The lid of a copper chocolate pot needs its half of a hinge. Positions are from the pot's axis and the top of its rim.

- Pin: 2.5 mm, 44 mm out and 1.5 mm down, square to the radius.
- The fixed half has three knuckles, 5 mm in diameter and 4.76 mm wide, at the middle and 10.12 mm either side of it.
- The lid opens 110°. It then stops on a flat face of the fixed half that runs outward from the pin, 32° below level, 25 mm long and between 2.8 and 4.2 mm from the pin's centre.
- The thin copper lid has a brim that falls outward at 12°, 1.7 mm high at 34 mm radius. A step rises from there to 9 mm height at 32 mm radius. The brim's edge is a round fold, 2.4 mm thick, that ends at 39.6 mm radius. The leaf must hold to these for good.
- A 30 N push on the open lid's knob, 49 mm from the pin, must not bend the leaf.
- It should look like copper. 1,000 a year.

My stop face ends 3.9 mm from the pin's centre, so the middle of the contact is at 3.35 mm and takes 30 × 49 / 3.35 = 440 N. The leaf has to be stiff right beside the pin. I make it a solid wedge, investment-cast in phosphor bronze and copper-plated.

It is 25 mm wide at the pin, so it bears along the full length of the stop: 440 N over 25 × 1.1 mm is 16 MPa. Toward the lid it narrows to 18 mm and grows taller, which gives solder a good area on the step. The underside copies brim and step with 0.05 mm left for solder.

Two 5 mm knuckles fill the spaces between the fixed three, with 0.3 mm play beside them and round the fixed ones. The 2.7 mm bore is drilled through both in one go, so it runs true. It leaves walls of 1.15 mm, enough to cast.

The part in FreeCAD (millimetres):

```python
"""Lid leaf, as on the closed lid.

The origin is the middle of the pin. x runs outward along the brim's slope, 12° below level,
y runs along the pin, and z points up, square to the brim.
"""

import FreeCAD as App
import Part
from FreeCAD import Vector
from math import cos, radians, sin, tan

THIN = 0.8  # sheet of body, bottom, spout and lid
GAP = 0.05  # room for solder in a lap
SEAM_R = 1.5 * THIN  # outside of an edge that is folded round another sheet
BODY_H = 192
NECK_R = 33
WIRE_D = 2  # wire in the rolled rim
WIRE_R, WIRE_Z = NECK_R + WIRE_D / 2, BODY_H - THIN - WIRE_D / 2
LID_H = 10.5
LID_FLAT, LID_DOME_R = 14, 120
LID_SHOULDER, LID_SHOULDER_R = Vector(32, 0, 9), 3.5
LID_COVE, LID_COVE_R = 34, 1.6
BRIM_SLOPE, BRIM_OVER = 12, 4  # it runs on so far beyond its seat on the rim
BRIM_OUT = Vector(cos(radians(BRIM_SLOPE)), 0, -sin(radians(BRIM_SLOPE)))  # along the brim
BRIM_UP = Vector(sin(radians(BRIM_SLOPE)), 0, cos(radians(BRIM_SLOPE)))  # square to the brim
BRIM_EDGE = Vector(WIRE_R, 0, WIRE_Z - BODY_H) + BRIM_OUT * BRIM_OVER + BRIM_UP * (WIRE_D / 2 + SEAM_R)  # centre of the fold
HINGE_X, HINGE_Z = 44, BODY_H - 1.5
HINGE_W, BARREL_R = 25, 2.5
PIN_HOLE = 2.7
PLAY = 0.3  # round and beside the knuckles
KNUCKLE_PITCH = (HINGE_W + PLAY) / 5
KNUCKLE_W = KNUCKLE_PITCH - PLAY
BODY_KNUCKLES, LID_KNUCKLES = (-2, 0, 2), (-1, 1)  # in pitches from the middle
STOP_R = 3.9
WEDGE_L, WEDGE_SLOPE = 15, 12  # the lid leaf rises from the pin to the lid's step
WEDGE_W, WEDGE_H = 18, 5.5  # its inner end takes in the solder's fillet and stands higher for a hand's push

ORIGIN = Vector(0, 0, 0)
Y_AXIS, Z_AXIS = Vector(0, 1, 0), Vector(0, 0, 1)


def lid_seat():
    """The round solid under the leaf: the lid's outside with room for solder."""
    end = BRIM_EDGE + BRIM_UP * SEAM_R
    cove = Vector(LID_COVE, 0, end.z + (end.x - LID_COVE) * tan(radians(BRIM_SLOPE)))
    line = [Vector(0, 0, LID_H), Vector(LID_FLAT, 0, LID_H), LID_SHOULDER, cove, end]
    radii = [LID_DOME_R, LID_SHOULDER_R, LID_COVE_R]

    start = last = Vector(0, 0, LID_H + GAP)
    edges = []
    for a, b, c, radius in zip(line, line[1:], line[2:], radii):
        u, v = (b - a).normalize(), (c - b).normalize()
        turn = u.getAngle(v)
        setback = radius * tan(turn / 2)
        p = b - u * setback + Vector(-u.z, 0, u.x) * GAP
        q = b + v * setback + Vector(-v.z, 0, v.x) * GAP
        rise = (q - p).Length / 2 * tan(turn / 4)  # of the arc over its chord
        middle = (p + q) * 0.5 + (u - v).normalize() * rise
        edges.append(Part.LineSegment(last, p).toShape())
        edges.append(Part.Arc(p, middle, q).toShape())
        last = q

    # the fold at the edge of the brim
    fold = BRIM_EDGE + BRIM_UP * (SEAM_R + GAP)
    tip = BRIM_EDGE + BRIM_OUT * (SEAM_R + GAP)
    under = BRIM_EDGE - Z_AXIS * (SEAM_R + GAP)
    foot = Vector(0, 0, under.z)
    edges += [
        Part.LineSegment(last, fold).toShape(),
        Part.Arc(fold, tip, under).toShape(),
        Part.LineSegment(under, foot).toShape(),
        Part.LineSegment(foot, start).toShape(),
    ]
    return Part.Face(Part.Wire(edges)).revolve(ORIGIN, Z_AXIS, 360)


def knuckles(places, play=0):
    """Lengths of the barrel along y; with play, the room that they turn in."""
    length = KNUCKLE_W + 2 * play
    return [
        Part.makeCylinder(BARREL_R + play, length, Vector(0, k * KNUCKLE_PITCH - length / 2, 0), Y_AXIS)
        for k in places
    ]


def wedge():
    """The block of the lid leaf, behind and above the pin."""
    side = [(-WEDGE_L, -WEDGE_W / 2), (-STOP_R, -HINGE_W / 2), (0, -HINGE_W / 2)]
    outline = [Vector(x, y, 0) for x, y in side + [(x, -y) for x, y in side[::-1]]]
    block = Part.Face(Part.makePolygon(outline + outline[:1])).extrude(Vector(0, 0, WEDGE_H))

    section = [
        Vector(x, -HINGE_W, z)
        for x, z in [(-WEDGE_L, 0), (0, 0), (0, STOP_R), (-WEDGE_L, WEDGE_H)]
    ]
    slope = Part.Face(Part.makePolygon(section + section[:1])).extrude(Vector(0, 2 * HINGE_W, 0))
    return block.common(slope)


# the lid's seat, as seen from the leaf
seat = lid_seat()
seat.translate(Vector(-HINGE_X, 0, BODY_H - HINGE_Z))
seat.rotate(ORIGIN, Y_AXIS, -WEDGE_SLOPE)

pin = Part.makeCylinder(PIN_HOLE / 2, 2 * HINGE_W, Vector(0, -HINGE_W, 0), Y_AXIS)

result = (
    wedge()
    .cut(seat)
    .cut(knuckles(BODY_KNUCKLES, PLAY))
    .fuse(knuckles(LID_KNUCKLES))
    .cut(pin)
    .removeSplitter()
)
Part.show(result)
```
